- Needed: 120 a year, for small indoor robots with two driven wheels each.
- The wheel carries a rubber tyre and takes its drive from a round servo horn.
- Datum: the back of the horn's plate, which bears on the wheel. Outboard is away from the robot.
- Horn: plate 21 mm across and 2 mm thick, outboard of the datum. Its hub, 8.5 mm across, reaches 3.4 mm inboard.
- Two self-tapping screws, 1.7 × 5.5 mm, pass through the plate 7.3 mm either side of the axis.
- Tyre: O-ring, 50 mm bore, 3.5 mm cord. Fitted, it measures 60.5 mm outside, with its middle plane 0.5 mm inboard of the datum.
- The servo's fixed boss begins 4.3 mm inboard.
- Loads: 2.4 N radially, and as much sideways at the tread; 0.31 N m when the wheel is held at stall.
- Storage up to 50 °C.

A plain disc does this job. I print it in ABS, flat on its inner face; 120 a year don't pay for a mould.

The disc is 6 mm thick and centred on the tyre. That puts the horn's seat in a recess 2.5 mm deep, with a 3.5 mm floor. The hub fits within that floor, and 0.8 mm remains to the servo's boss. The 8.8 mm bore clears the hub, and the 25 mm recess clears the plate.

The screws cut their thread in 1.3 mm pilots and end flush with the inner face. At stall each takes 0.31 / 0.0146 = 21 N, which is about 4 MPa on the plastic.

The tyre's groove has a round bottom, 53.5 mm across, which stretches the ring by 7% so that it grips. Its 45 degree flanks print without support. At 56 mm across, the rim stays 2.25 mm inside the tyre's tread and off the floor.

CAD program (build123d, mm):

```python
"""Wheel. The inner face lies on z = 0."""

from build123d import *

ON_TOP = (Align.CENTER, Align.CENTER, Align.MIN)
TYRE_D, TYRE_CORD = 60.5, 3.5
WHEEL_D, WHEEL_T = 56, 6
WHEEL_EDGE_R = 0.6
RECESS_D, RECESS_DEPTH, RECESS_EDGE_R = 25, 2.5, 0.8
WHEEL_BORE = 8.8  # pilots on the horn's hub
WHEEL_PILOT_D = 1.3
EDGE = 0.4  # chamfer on the print bed, and lead-in
WHEEL_SCREW_R = 7.3

with BuildPart() as wheel:
    Cylinder(WHEEL_D / 2, WHEEL_T, align=ON_TOP)
    with Locations((0, 0, WHEEL_T)):
        CounterBoreHole(WHEEL_BORE / 2, RECESS_D / 2, RECESS_DEPTH)
    recess_edge, rim_edge = wheel.edges().group_by(Axis.Z)[-1].sort_by(SortBy.RADIUS)
    fillet(recess_edge, RECESS_EDGE_R)
    fillet(rim_edge, WHEEL_EDGE_R)
    chamfer(wheel.edges().group_by(Axis.Z)[0], EDGE)
    chamfer(wheel.edges().filter_by_position(Axis.Z, WHEEL_T - RECESS_DEPTH, WHEEL_T - RECESS_DEPTH).sort_by(SortBy.RADIUS)[0], EDGE)

    # Tyre groove: a round bottom between 45 degree flanks, which print without support
    with BuildSketch(Plane.XZ) as groove:
        with Locations(((TYRE_D - TYRE_CORD) / 2, WHEEL_T / 2)):
            Rectangle(TYRE_CORD, TYRE_CORD, rotation=45)
        fillet(groove.vertices().sort_by(Axis.X)[0], TYRE_CORD / 2)
    revolve(axis=Axis.Z, mode=Mode.SUBTRACT)

    with PolarLocations(WHEEL_SCREW_R, 2):
        Hole(WHEEL_PILOT_D / 2)

result = wheel.part
```
